This is one of two parallel arms that carry the deck of a scissor lift. Measured along the arm from its lower pivot, round bosses 39.8 mm in diameter cross it at 0, 825 and 1,650 mm. The lift cylinder's cross tube, 100 × 40 mm lying flat, joins its inner side, centred at 90 mm. Bending peaks there at about 3.1 kNm, with the rated load at one end of the deck and to one side. Buffers with M8 studs 10 mm long sit under the arm at 0 and 1,550 mm. The arm is 3.9° from level when down and 53.9° when up. At the upper pivot the deck plate is 44 mm above the axis and a frame tube 57 mm ahead of it. Greenhouse air is damp. We need 600 a year.

Bending decides the section. A 70 × 40 × 5 mm hollow section has a modulus of about 15.1 cm³, so 3.1 kNm gives 205 MPa, which suits S355. The same tube with a 2 mm wall would reach about 400 MPa and yield. The closed section also resists twist when the load stands to one side.

The arm is sawn from stock tube and drilled in a jig. Three 40 mm holes go through both webs, so the bosses can be welded on each side. The 5 mm wall also takes the buffers' M8 threads directly, and the stud below the first pivot ends 5 mm short of the boss.

Both ends are cut at 15°. A square end 30 mm past the upper pivot would swing its top corner 46 mm from the axis and hit the deck plate at 44. The mitre brings that corner in to 41 mm, and the longer lower corner swings at 53 mm, inside the 57.

CAD program (build123d, mm):

```python
"""Deck arm. From the rear knee to the deck pivot."""

from math import radians, tan
from build123d import *

ARM_L, ARM_H, ARM_W, ARM_END, ARM_MITRE = 1650, 70, 40, 30, 15
HEAVY_WALL = 5
BOSS_HOLE = 40
KNEE_END = 105
BUFFER_AT = 100
DECK_BUFFERS = (ARM_L - BUFFER_AT, 0)   # along the deck arms: the deck's front end and the rear knee rest on the lower arms
X, Y, Z = Vector(1, 0, 0), Vector(0, 1, 0), Vector(0, 0, 1)
CUT = Mode.SUBTRACT
ON_BASE = (Align.CENTER, Align.CENTER, Align.MIN)


def at(point, way=Z, x_dir=None):
    """The place at point whose z runs along way."""
    way = Vector(way)
    return Plane(point, x_dir=x_dir or (Y if abs(way.X) > 0.5 else X), z_dir=way).location


def both(size):
    return -size, size


def boss(d, length, *starts, way=Z, mode=Mode.ADD):
    with Locations(*[at(start, way) for start in starts or [(0, 0, 0)]]):
        Cylinder(d / 2, length, align=ON_BASE, mode=mode)


def holes(d, depth, *starts, way=Z):
    boss(d, depth, *starts, way=way, mode=CUT)


def outline(*corners):
    """A sketch through corners (u, v) or (u, v, radius)."""
    if sum(a[0] * b[1] - b[0] * a[1] for a, b in zip(corners, corners[1:] + corners[:1])) < 0:
        corners = corners[::-1]
    with BuildSketch() as shape:
        Polygon(*[c[:2] for c in corners], align=None)
        for u, v, radius in (c for c in corners if len(c) == 3):
            fillet(shape.vertices().sort_by_distance((u, v, 0))[0], radius)
    return shape.sketch


def prism(sketch, axis, span, mode=Mode.ADD):
    """Extrudes a sketch between two values on an axis. Its (u, v) are (y, z) along x, (x, z) along y, (x, y) along z."""
    plane = {"x": Plane.YZ.offset(min(span)), "y": Plane.XZ.offset(-max(span)), "z": Plane.XY.offset(min(span))}[axis]
    extrude(plane * sketch, abs(span[1] - span[0]), dir=plane.z_dir, mode=mode)


def box_section(width, height, wall):
    """Cold-formed hollow section to EN 10219."""
    with BuildSketch() as section:
        RectangleRounded(width, height, 2 * wall)
        RectangleRounded(width - 2 * wall, height - 2 * wall, wall, mode=CUT)
    return section.sketch


def arm(wall, square_start=False):
    """Hollow section along y, bored at 0, half its length and ARM_L. Its upper mitre clears the deck as it swings."""
    lean, half = ARM_H / 2 * tan(radians(ARM_MITRE)), ARM_H / 2
    if square_start:
        ends = [(-KNEE_END, half), (-KNEE_END, -half), (ARM_L + ARM_END - lean, -half), (ARM_L + ARM_END + lean, half)]
    else:
        ends = [(-ARM_END - lean, half), (-ARM_END + lean, -half), (ARM_L + ARM_END + lean, -half), (ARM_L + ARM_END - lean, half)]
    prism(box_section(ARM_W, ARM_H, wall), "y", (-KNEE_END - 10, ARM_L + 60))
    prism(outline((-KNEE_END - 20, half), (-KNEE_END - 20, -half), ends[1], ends[0]), "x", both(ARM_W), CUT)
    prism(outline((ARM_L + 70, -half), (ARM_L + 70, half), ends[3], ends[2]), "x", both(ARM_W), CUT)
    holes(BOSS_HOLE, ARM_W, *[(-ARM_W / 2, y, 0) for y in (0, ARM_L / 2, ARM_L)], way=X)


with BuildPart() as p:
    arm(HEAVY_WALL)
    holes(8, HEAVY_WALL, *[(0, y, -ARM_H / 2) for y in DECK_BUFFERS])

result = p.part
```
